A quadcopter's four 5 mm thick arms need something to hold their roots down from above. The same part carries the circuit boards. Datum: the centre between the motors, y toward the tail, mm.

- M3 screws come up through the arm roots at (±10.3, ±41) and (±18.7, ±30.3).
- Threaded posts stand on this part at (±10.3, −41) and (±18.7, 30.3) and take four of those screws. The other four must find their thread here.
- At 25 N of thrust, 110 mm out, each root pries upward with roughly 180 N.
- Boards stand on four M3 screws on a 30.5 mm square centred at (0, −5). These must stay put while nuts are turned from above.
- The lower board needs cooling air from below.
- A capacitor, 10 mm across, lies along x = 0 from y = 21 to 37 and must be tied down.
- Yearly need: 10,000.

The arms pry upward, so the threads should sit on the upper face, where the screws pull them into the plate. Eight 4.2 mm holes take knurled M3 press nuts: four for arm screws and four that lock the board screws upright. The four holes under the posts are plain 3.2 mm.

The plate is routed from 2 mm phenolic laminate, which insulates below the boards. It measures 91 × 46.6 mm, just enough to grip the arm roots round their screws, and narrows to 39 mm between them.

Two 3.2 mm holes at (±5.5, 29) pass a cable tie round the middle of the capacitor. An 18 × 36 mm slot, centred under the boards, lets air through.

CAD program (CadQuery, mm):

```python
"""Clamp plate."""

import cadquery as cq

SIDES = (1, -1)
M3_CLEAR = 3.2
CLINCH_HOLE = 4.2
CLAMP_T = 2
CORNER_R = 1.5
ROOT_A, ROOT_B = (10.3, 41), (18.7, 30.3)  # the two screws of a rear arm; a front arm is its mirror image
SHORT_POSTS = [(s * x, e * y) for (x, y), e in ((ROOT_A, -1), (ROOT_B, 1)) for s in SIDES]
PRESS_NUTS = [(x, -y) for x, y in SHORT_POSTS]
CLAMP_OUTLINE = [(14.5, -45.5), (23.3, -33.5), (23.3, -27), (19.5, -23.5), (19.5, 23.5), (23.3, 27), (23.3, 33.5), (14.5, 45.5)]
VENT_W, VENT_L = 18, 36  # under the lower board
STACK_PITCH = 30.5
STACK_Y = -5
CAP_D = 10
CAP_L = 16
CAP_Y = 21
TIE_T = 1
TIE_Y = CAP_Y + CAP_L / 2


def square_of(y):
    """The four holes of a 30.5 mm board pattern centred at y."""
    return [(s * STACK_PITCH / 2, y + e * STACK_PITCH / 2) for e in (-1, 1) for s in SIDES]


def whole(half):
    """A half outline with its mirror image."""
    return half + [(-x, y) for x, y in reversed(half) if x]


TIE_HOLES = [(s * (CAP_D + TIE_T) / 2, TIE_Y) for s in SIDES]

plate = (
    cq.Workplane("XY")
    .polyline(whole(CLAMP_OUTLINE))
    .close()
    .extrude(CLAMP_T)
    .edges("|Z")
    .fillet(CORNER_R)
    .faces(">Z")
    .workplane(origin=(0, 0, 0))
    .pushPoints(SHORT_POSTS + TIE_HOLES)
    .hole(M3_CLEAR)
    .pushPoints(PRESS_NUTS + square_of(STACK_Y))
    .hole(CLINCH_HOLE)
    .pushPoints([(0, STACK_Y)])
    .slot2D(VENT_L, VENT_W, 90)
    .cutBlind(-CLAMP_T)
)

result = plate
```
